Design the cover for a drone's flight-control board. It must keep out water and dust and screen the board from the 2.4 GHz radio beside it.

Datum: the board's middle, on the frame's flat metal deck; x across, y rearward.

- Board 98 × 74 mm on soft mounts. Parts, plugs and bent leads reach 24 mm above the deck, and the board must be free to move.
- Lead holes in the deck, to be enclosed: 16 mm in diameter at (±20, 42), and 10 mm at (−12, −45), (0, −45) and (12, −45).
- M4 threads in the deck at (±78, ±24).
- The seal is closed-cell EPDM foam tape on the deck, 3 × 3 mm, to be squeezed to 2 mm.
- Room: 176 mm wide, from y −59 to 65, and 36 mm high under a hood.
- Hosed down daily; knocked when the 6.7 kg battery beside it is lifted out.
- 3,000 a year.

Screening calls for metal, and a thin box with feet and ribs at 3,000 a year suits die casting in A380.

The lead holes set the length. With their grommets they reach nearly 51 mm from the middle, so the rim is 108 mm long and the tape still lies outside them. The rim is 144 mm wide, which leaves the four screws outside the seal.

The feet control the tape. They stand on the deck and hold the rim 2 mm above it, so the 3 mm tape is squeezed by a third however hard the screws are turned. The ears are 5 mm high with 4.5 mm holes.

The seam must screen too. EPDM foam is an insulator: between the feet at front and rear it would leave a slot 2 mm high and about 190 mm long open to the radio, and at 2.4 GHz 62 mm is enough to let its waves through. So the deck's designer is asked for a conductive tape of the same 3 × 3 mm in its place, closed-cell silicone foam filled with nickel-graphite, with an adhesive that conducts as well. Along the tape's middle the deck needs a strip 2 mm wide that has a conductive conversion coat instead of paint. The case is painted, but its rim is masked and has the same coat. The tape is wider than both bare strips and keeps water off them, for wet aluminium corrodes against nickel.

The roof's underside is 29 mm above the deck, 5 mm over the tallest leads. Walls are 1.6 mm and the roof 1.8 mm. Where they meet, the 3 mm round outside would leave only 1.2 mm over a sharp corner inside, so the inside has a 1.5 mm round, which keeps the full 1.6 mm. Thirteen ribs, 2.8 mm high, stiffen the roof and still pass 2 mm under the hood. Sides and ribs have 2° of draft, and no face needs machining.

The model, in FreeCAD:

```python
"""Avionics case. The shield over the flight board, about its own middle. It stands on four feet, its unpainted rim on conductive foam tape. The deck lies at z = 31."""

import math
import FreeCAD as App
import Part
from FreeCAD import Vector

DRAFT = 1  # degrees, the usual one on moulded and cast faces
RIB_DRAFT = 2  # on the shallow ribs and openings of die castings
CLEAR = {2.5: 2.9, 3: 3.4, 4: 4.5, 5: 5.5, 6: 6.6, 8: 9}  # clearance holes
TAPE_GAP = 2
UP, DOWN = Vector(0, 0, 1), Vector(0, 0, -1)
BOTH = (1, -1)
four = lambda x, y: [(i * x, j * y) for i in BOTH for j in BOTH]  # a rectangular pattern
FRAME_HALF = 31
CASE_X = 72
CASE_LENGTH = 108
CASE_TOP = 62
CASE_SCREWS = four(78, 24)
CASE_EAR = 5


def outline(plan, z):
    """A closed wire round a box (x0, x1, y0, y1, radius) at height z."""
    x0, x1, y0, y1, r = plan
    if not r:
        return Part.makePolygon([Vector(x0, y0, z), Vector(x1, y0, z), Vector(x1, y1, z), Vector(x0, y1, z), Vector(x0, y0, z)])
    turns = [(x1 - r, y0 + r, 270), (x1 - r, y1 - r, 0), (x0 + r, y1 - r, 90), (x0 + r, y0 + r, 180)]
    arcs = [Part.makeCircle(r, Vector(x, y, z), UP, a, a + 90) for x, y, a in turns]
    edges = []
    for arc, following in zip(arcs, arcs[1:] + arcs[:1]):
        edges.append(arc)
        edges.append(Part.makeLine(arc.valueAt(arc.LastParameter), following.valueAt(following.FirstParameter)))
    return Part.Wire(edges)


def inset(plan, by):
    """The same box with every side moved inward."""
    x0, x1, y0, y1, radius = plan
    return (x0 + by, x1 - by, y0 + by, y1 - by, max(radius - by, 0.4) if radius else 0)


def drafted(plan, start, end, draft):
    """A solid that has its full size at start and tapers toward end."""
    by = abs(end - start) * math.tan(math.radians(draft))
    return Part.makeLoft([outline(plan, start), outline(inset(plan, by), end)], True, True)


def box(x0, x1, y0, y1, radius=0):
    return (x0, x1, y0, y1, radius)


def rod(at, along, d, length, draft):
    """A round boss or pin from a point, tapering by its draft."""
    return Part.makeCone(d / 2, d / 2 - length * math.tan(math.radians(draft)), length, Vector(*at), along)


def round_top(shape, radius):
    """Fillets the edges round the top face."""
    top = shape.BoundBox.ZMax
    return shape.makeFillet(radius, [e for e in shape.Edges if e.CenterOfMass.z > top - 0.1])


CASE_PLAN, CASE_RIM = box(-CASE_X, CASE_X, -CASE_LENGTH / 2, CASE_LENGTH / 2, 10), FRAME_HALF + TAPE_GAP

z = CASE_RIM
room = drafted(inset(CASE_PLAN, 1.6), z, CASE_TOP - 1.8, 2)
room = round_top(room, 1.5)  # keeps the wall's thickness under the outer round

case = round_top(drafted(CASE_PLAN, z, CASE_TOP, 2), 3)
ears = [
    drafted(box(*sorted((x * 0.88, x + math.copysign(6, x))), y - 6, y + 6, 4), z, FRAME_HALF + CASE_EAR, RIB_DRAFT)
    for x, y in CASE_SCREWS
]
feet = [rod((x, y, z), DOWN, 9.6, TAPE_GAP, 3) for x, y in CASE_SCREWS]
case = case.multiFuse(ears + feet).removeSplitter()
case = case.cut(room)
ribs = [drafted(box(x - 1, x + 1, -44, 44), CASE_TOP, CASE_TOP + 2.8, RIB_DRAFT) for x in range(-60, 61, 10)]
case = case.multiFuse(ribs).removeSplitter()
case = case.cut([rod((x, y, FRAME_HALF), UP, CLEAR[4], CASE_EAR, -DRAFT) for x, y in CASE_SCREWS])

result = case.removeSplitter()
Part.show(result)
```
